Along each open side of a luggage robot's shelf runs a rail. It carries the tray's edge, keeps the cases in, and ties the posts together. Datum: the posts' outer face is x 0, outward positive; y from the shelf's middle, z from the rail's.

- Tray: its upright side, 36 mm high, lies against the rail at x -6.5, underside at z -26. Two 4.2 mm tapping screws from inside at y ±187.5.
- A bracket from each post ends at y ±450 and grips the rail with a tongue 90 mm long, shaped to suit and bonded in, and M4 screws at y ±375 and ±425. No head may stand out toward the cases.
- Shelves are 318 mm apart; leave 250 clear between rails.
- At most 15 mm outside the posts.
- Emergency stop of the train: each end is bent upright with 350 N m, falling to zero in the middle.
- Hands and cases rub along it.
- 500 a year.

At 500 a year, each 900 mm long, an extrusion in 6063-T6 pays for its die. It is hollow, so the brackets' tongues go inside and nothing shows.

The rail is 52 mm high. It stands about 50 above the tray to hold the cases, and leaves 266 to the next rail. Outside, it rises in two bevels to a crest 8 mm wide, 10 mm proud of the posts. Sharp long edges, and a square corner at the top of the back, would catch just where hands and cases rub, so every outer edge has a radius of 1 mm; the sawn ends are deburred.

Walls are 1.8 mm. The back has a rib 12 mm high where it is 3 mm thick: there the M4 countersinks, 2.2 deep, leave metal under the heads, and the tray screws find thread.

The rail works hardest where the tongue ends, at y 360: 350 x 360 / 450 = 280 N m. Its section modulus is about 1,970 mm³, so that is 142 MPa against a yield near 170. The screws lie at mid-height, where bending is least.

The part in CadQuery (millimetres):

```python
"""Shelf rail. x = 0 is the posts' outer face. The rail stands above the tray and keeps the bags on it."""

import cadquery as cq

SPAN = 585
RAIL_H, RAIL_T, RAIL_RIDGE, RAIL_CREST = 52, 6.5, 10, 8
RAIL_EDGE_R = 1
RAIL_WALL = 1.8
RAIL_BACK = 3
RAIL_RIB = 12
BRACKET_L = 135
RAIL_L = 2 * (SPAN - BRACKET_L)
TONGUE_SCREWS = (BRACKET_L + 25, BRACKET_L + 75)
SLOT_PITCH = 375
TRAY_SCREWS_Y = [-SLOT_PITCH / 2, SLOT_PITCH / 2]
TONGUE_SCREWS_Y = [s * (SPAN - y) for s in (-1, 1) for y in TONGUE_SCREWS]
CLEAR = {2: 2.4, 3: 3.4, 4: 4.5, 5: 5.5, 6: 6.6, 8: 9, 2.2: 2.6, 4.2: 4.6, 4.8: 5.3}
SINK = {3: 6.72, 4: 8.96, 5: 11.2, 6: 13.44}
PILOT = {2.2: 1.7, 4.2: 3.4, 4.8: 3.9}


def rail_outline():
    return (
        cq.Workplane("XZ")
        .polyline([
            (-RAIL_T, -RAIL_H / 2),
            (0, -RAIL_H / 2),
            (RAIL_RIDGE, -RAIL_CREST / 2),
            (RAIL_RIDGE, RAIL_CREST / 2),
            (0, RAIL_H / 2),
            (-RAIL_T, RAIL_H / 2),
        ])
        .close()
    )


def rail_hollow():
    rib = cq.Workplane("XZ").center(-RAIL_T, 0).rect(2 * RAIL_BACK, RAIL_RIB).extrude(RAIL_L / 2, both=True)
    return rail_outline().offset2D(-RAIL_WALL, "intersection").extrude(RAIL_L / 2, both=True).cut(rib)


back = cq.Plane(origin=(-RAIL_T, 0, 0), xDir=(0, 1, 0), normal=(-1, 0, 0))

result = (
    rail_outline()
    .extrude(RAIL_L / 2, both=True)  # the sawn ends are deburred
    .edges("|Y")
    .fillet(RAIL_EDGE_R)  # hands and cases rub along these edges
    .cut(rail_hollow())
)
result = (
    result.copyWorkplane(cq.Workplane(back))
    .pushPoints([(y, 0) for y in TRAY_SCREWS_Y])
    .hole(PILOT[4.2], RAIL_BACK + 1)
)
result = (
    result.copyWorkplane(cq.Workplane(back))
    .pushPoints([(y, 0) for y in TONGUE_SCREWS_Y])
    .cskHole(CLEAR[4], SINK[4], 90, RAIL_BACK + 1)
)
```
